Please design the front plate that carries the controls of a benchtop oven and closes its electrical bay. We build 1,200 a year.

All places are from the plate's middle, x right and y up, in mm. The cabinet's front is flat, with an opening 112 x 404 round the same middle. Its M6 threads are at (±53, ±210). The cabinet ends 65 to the left and 219 above and below; the door begins 77 to the right.

The plate carries:
- a gauge with a 52 case, at (23, 117)
- a vent fitting M10, at (-37, 117)
- a controller for a cut-out 92 square, at (0, 22.5)
- a rocker switch for a cut-out 28 wide and 22 high, at (0, -61), whose snaps suit 1.5 thick sheet
- a valve with an 8 mm stem at (25, -118) and M4 threads at (19, -104) and (31, -132)
- the M4 stud for its earth wire, on the back at (-25, -121)

Hands put up to 1 N m on the valve. The front is wiped with alcohol.

Everything here mounts on one flat face, so the panel is a flat sheet with no folds. The switch's snaps settle the thickness at 1.5 mm. I use DC01, laser cut and powder coated: eleven openings of seven kinds need no tooling that way.

The switch and the controller bring mains to this plate, and its coating insulates it from the cabinet. Without an earth of its own, one loose live wire would make it live under the user's hands. So a steel stud M4 x 12 is welded to its back at (-25, -121) before coating, and masked, and the earth wire is fitted before the oven is switched on.

At 130 x 438 it covers the bay's opening by 9 mm at each side and 17 mm at top and bottom. It is flush with the cabinet's edge and stays 12 mm from the door. The corners have a 2 mm radius.

The M6 holes are 6.6 and the valve's M4 holes 4.5, to take up welding and drilling errors. The gauge gets a hole of 53 and the valve stem one of 9, so the stem turns without rubbing. The controller's cut-out leaves 19 mm of sheet at each side, which makes it the weakest section. The valve's two screws are 30 mm apart, so 1 N m puts only about 33 N on each.

The part in FreeCAD (millimetres):

```python
"""Control panel."""

import FreeCAD as App
import Part
from FreeCAD import Vector

SIDES = (-1, 1)
CLEAR = {3: 3.4, 4: 4.5, 5: 5.5, 6: 6.6, 8: 9, 10: 10.5, 12: 12.5, 16: 16.4, 20: 20.4}
WIDTH = 590
HEIGHT = 438
FOOT_H = 32
MID_Z = FOOT_H + HEIGHT / 2
PANEL_T = 1.5
PANEL_W = 130
PANEL_X = (PANEL_W - WIDTH) / 2
PANEL_SCREWS = [(PANEL_X + sx * 53, MID_Z + sz * 210) for sz in SIDES for sx in SIDES]
GAUGE_AT, VENT_AT, CONTROLLER_AT, SWITCH_AT, VALVE_AT = (-207, 368), (-267, 368), (PANEL_X, 273.5), (PANEL_X, 190), (-205, 133)
STEM_D = 8
VALVE_SCREWS = [(-6, 14), (6, -14)]
GAUGE_CASE_D = 52
CONTROLLER_CUT_OUT = 92
SWITCH_CUT_OUT = (28, 22)
PANEL_EARTH_AT = (-255, 130)
STUD_D, STUD_L, STUD_FLANGE = 4, 12, 0.8
WELD_SET = 0.04  # how far the stud settles as it is welded


def on_panel(xz):
    return (xz[0] - PANEL_X, xz[1] - MID_Z)


def round_hole(x, y, d):
    return Part.makeCylinder(d / 2, PANEL_T + 2, Vector(x, y, -1))


def square_hole(x, y, w, h):
    return Part.makeBox(w, h, PANEL_T + 2, Vector(x - w / 2, y - h / 2, -1))


def earth_stud(x, y):
    """A bought weld stud on the plate's back, masked when the plate is coated."""
    root, way = Vector(x, y, WELD_SET), Vector(0, 0, -1)
    flange = Part.makeCylinder(STUD_D / 2 + 0.75, STUD_FLANGE, root, way)
    return flange.fuse(Part.makeCylinder(STUD_D / 2, STUD_L, root, way))


panel = Part.makeBox(PANEL_W, HEIGHT, PANEL_T, Vector(-PANEL_W / 2, -HEIGHT / 2, 0))
corners = [e for e in panel.Edges if abs(e.Length - PANEL_T) < 1e-6]
panel = panel.makeFillet(2, corners)

holes = []
for places, d in ((PANEL_SCREWS, CLEAR[6]), ([GAUGE_AT], GAUGE_CASE_D + 1), ([VENT_AT], CLEAR[10]), ([VALVE_AT], STEM_D + 1)):
    for x, y in map(on_panel, places):
        holes.append(round_hole(x, y, d))
valve_x, valve_y = on_panel(VALVE_AT)
for dx, dy in VALVE_SCREWS:
    holes.append(round_hole(valve_x + dx, valve_y + dy, CLEAR[4]))
holes.append(square_hole(*on_panel(CONTROLLER_AT), CONTROLLER_CUT_OUT, CONTROLLER_CUT_OUT))
holes.append(square_hole(*on_panel(SWITCH_AT), *SWITCH_CUT_OUT))

result = panel.cut(holes).fuse(earth_stud(*on_panel(PANEL_EARTH_AT)))
Part.show(result)
```
